Front cover of a humanoid's right upper arm, from below the shoulder down round the elbow. Datum: the shoulder's roll axis; y back, z up, and -x is the outer side. The arm hangs straight.

- The shoulder's cover ends at z = -120, 88 mm wide, and the arm twists under it.
- Elbow axis: along x at z = -305. Its drive is 68 mm across and runs from x = -34 to 37.
- The arm's link runs down inside the cover from x = -33 to -21, up to 40 mm wide. Round the elbow it is a disc of 70 mm, which holds the drive.
- The forearm hangs on a plate that turns with it, at x = -34 to -41. Its cover starts 55 mm from the elbow axis, 84 mm wide and 58 mm deep, and is 72 mm deep 17 mm further on.
- Caps on the forearm turn round the elbow, bored to 39.5 mm radius, with floors at x = -34.5 and 42.5.
- The rear cover meets yours at y = 0 and is fixed to the arm. One 2.9 mm tapping screw joins the halves from the front at x = 15, z = -208, and one from behind at x = 15, z = -140.

The forearm folds forward by 130°, and its cover twists by 90° either way. Light knocks, white paint, 30 a year, no moulds.

This cover has to close round the elbow and still let the forearm fold up against it. Round the elbow it is half a barrel of 38.5 mm radius, 1 mm inside the caps, ending 1 mm short of each cap's floor. The outer end is only 0.5 mm from the forearm's turning plate, so it is masked from the paint. Its bore of 72.6 mm leaves 2.3 mm round the drive and 1.3 mm round the link's disc.

Above the barrel the front is scooped back to 17 mm ahead of the elbow axis, up to 58 mm above it, and then slopes out to the full arm. The folded forearm lies in that hollow with 3 mm to spare, but only untwisted. Twisted by 90°, its upper edge stands 42 mm to the front instead of 29, and at full fold it would run 7 mm into the slope. The link is too close behind for a deeper hollow. So the designer of the arm's motion control is asked for a limit that works both ways: the elbow stops at 120° while the forearm is twisted by more than 10°, and beyond 120° the twist stays within 10°. The robot's model still lacks this limit, and needs it before this cover is made: until then a twisted forearm can hit the slope. The limit gives up the last 10° of fold on a twisted forearm. The hollow is drawn to suit: at 120° the forearm clears the slope by almost 4 mm at any twist, and at 130° with 10° of twist by almost 2 mm.

It is printed in PETG with a 2.4 mm wall, 2.2 mm round the barrel, and painted, as 30 a year don't carry a mould. The rear half is already fixed, so this one needs no screws to the arm. One boss takes a sunk screw from the front; the other has a 2.3 mm pilot hole, in which the rear screw cuts its thread. The barrel's front also has an upright slot, 13 × 6 mm.

The model, in CadQuery:

```python
"""Upper arm front right. Drawn as the left arm's, with +x on the outer side, and mirrored at the end; only the slot is placed on the right arm."""

import math
import cadquery as cq

UPPER_ARM_LENGTH = 305
CLEARANCE = {3: 3.4}
THROUGH = 600
SEAM = 0.5
BOSS_D = 10
BOSS_BORE = 6.5
BOSS_FLOOR = 3
TAPPING_PILOT = 2.3
BARREL_R = 38.5
BARREL_END = {-1: 41.5, 1: 33.5}
UPPER_SCREWS = {-1: (-15, -208), 1: (-15, -140)}
ELBOW_SLOT = (-24, 14)
WALL = 2.4
# z, x0, x1, y0, y1, n
UPPER_ARM = ((-290, -40, 37, -30, 30, 4), (-255, -40, 38, -38, 37, 3.8), (-215, -41, 41, -41, 41, 3.2), (-170, -43, 43, -43, 43, 3), (-122, -44, 44, -43, 43, 2.8))


def side_plane(x):
    """Sketch in (y, z); extrudes toward +x."""
    return cq.Workplane("YZ", origin=(x, 0, 0))


def front_plane(y):
    """Sketch in (x, z); extrudes forward, toward -y."""
    return cq.Workplane("XZ", origin=(0, y, 0))


def disc(plane, diameter, point, depth):
    return plane.moveTo(*point).circle(diameter / 2).extrude(depth)


def section(z, x0, x1, y0, y1, n, seam):
    """The front half of the outline at height z, widest at y = seam. n: 2 an ellipse, 3 full, 6 nearly square."""
    x, half, deep = (x0 + x1) / 2, (x1 - x0) / 2, y0 - seam
    fine = []
    for k in range(401):
        t = k * math.pi / 400
        rise = abs(math.sin(t)) ** (2 / n) if 0 < k < 400 else 0
        fine.append(cq.Vector(x + half * math.copysign(abs(math.cos(t)) ** (2 / n), math.cos(t)), seam + deep * rise, z))
    run = [0]
    for a, b in zip(fine, fine[1:]):
        run.append(run[-1] + (b - a).Length)
    points = [fine[0]]
    for k in range(1, 12):
        s = run[-1] * k / 12
        i = sum(r <= s for r in run) - 1
        points.append(fine[i] + (fine[i + 1] - fine[i]) * ((s - run[i]) / (run[i + 1] - run[i])))
    points.append(fine[-1])
    ways = [cq.Vector(0, -run[-1] / 12, 0), cq.Vector(0, run[-1] / 12, 0)]
    curve = cq.Edge.makeSpline(points, tangents=ways, parameters=list(range(13)), scale=False)
    line = cq.Edge.makeLine(cq.Vector(x0, seam, z), cq.Vector(x1, seam, z))
    return cq.Wire.assembleEdges([curve, line])


def even(rows, count=22):
    """Rows at even steps, on curves that pass through the given ones and never overshoot them."""
    steps = [math.hypot(b[0] - a[0], max(abs(v - u) for u, v in zip(a[1:5], b[1:5]))) for a, b in zip(rows, rows[1:])]
    rates = [[(v - u) / h for u, v in zip(a, b)] for a, b, h in zip(rows, rows[1:], steps)]
    slopes = [rates[0], *([2 * p * q / (p + q) if p * q > 0 else 0 for p, q in zip(a, b)] for a, b in zip(rates, rates[1:])), rates[-1]]
    out = []
    for i in range(count):
        s, k = i * sum(steps) / (count - 1), 0
        while k < len(steps) - 1 and s > steps[k]:
            s, k = s - steps[k], k + 1
        t, h = s / steps[k], steps[k]
        out.append([(1 + 2 * t) * (1 - t) ** 2 * a + t * (1 - t) ** 2 * h * p + t * t * (3 - 2 * t) * b + t * t * (t - 1) * h * q
                    for a, b, p, q in zip(rows[k], rows[k + 1], slopes[k], slopes[k + 1])])
    return out


def body(wall, seam):
    """The front half of the smooth solid of the skin; with wall, the room inside it."""
    rows = [list(r) for r in UPPER_ARM]
    if wall:
        for k, row in enumerate(rows):
            below, above = UPPER_ARM[max(k - 1, 0)], UPPER_ARM[min(k + 1, len(rows) - 1)]
            for i in range(1, 5):
                row[i] += wall * math.hypot(1, (above[i] - below[i]) / (above[0] - below[0])) * (1 if i % 2 else -1)
        rows[0][0] -= 0.5
        rows[-1][0] += 0.5
    return cq.Workplane(obj=cq.Solid.makeLoft([section(*row, seam) for row in even(rows)]))


def upper_arm_form(wall):
    """The skin with the elbow's barrel, and the scoop that lets the forearm fold."""
    elbow, seam = -UPPER_ARM_LENGTH, 1 if wall else -SEAM / 2
    scoop = (
        side_plane(0)
        .polyline([(-60, elbow), (wall - 17, elbow), (wall - 17, elbow + 58 + wall / 2), (-60, elbow + 120 + 2 * wall)])
        .close()
        .extrude(THROUGH, both=True)
        .edges("|X").edges(">Y").edges(">Z")
        .fillet(10)
    )
    barrel = disc(side_plane(wall - BARREL_END[-1]), 2 * (BARREL_R - wall), (0, elbow), sum(BARREL_END.values()) - 2 * wall)
    behind = side_plane(0).moveTo((seam + 60) / 2, (elbow - 60) / 2).rect(60 - seam, 60 - elbow).extrude(THROUGH, both=True)
    beside = disc(side_plane(BARREL_END[1] - wall), 2 * (BARREL_R + 1 + wall), (0, elbow), 20)
    return body(wall, seam).cut(scoop).union(barrel).cut(behind).cut(beside)


def make_upper_arm_shell():
    """A cover of one wall, with a boss for a sunk 2.9 mm tapping screw and one with a pilot hole for a screw that cuts its own thread."""
    post, tapped = UPPER_SCREWS[-1], UPPER_SCREWS[1]
    face = -SEAM / 2
    room = upper_arm_form(WALL)
    for point in (post, tapped):
        room = room.cut(disc(front_plane(face), BOSS_D, point, THROUGH))
    return (
        upper_arm_form(0)
        .cut(room)
        .cut(disc(front_plane(face - BOSS_FLOOR), BOSS_BORE, post, THROUGH))
        .cut(disc(front_plane(face), CLEARANCE[3], post, BOSS_FLOOR))
        .union(disc(front_plane(face + SEAM), BOSS_D - 2, tapped, SEAM))  # bridges the seam
        .cut(disc(front_plane(face + SEAM), TAPPING_PILOT, tapped, 9.5))
        .cut(disc(side_plane(-THROUGH), 2 * BARREL_R - 4.4, (0, -UPPER_ARM_LENGTH), 2 * THROUGH))
        .cut(side_plane(BARREL_END[1] - 4.5).moveTo(0, 43 / 2 - UPPER_ARM_LENGTH).rect(35, 43).extrude(5))  # for the link
    )


slot = front_plane(-20).moveTo(ELBOW_SLOT[0], ELBOW_SLOT[1] - UPPER_ARM_LENGTH).slot2D(13, 6, 90).extrude(30)

result = make_upper_arm_shell().mirror("YZ").cut(slot)
```
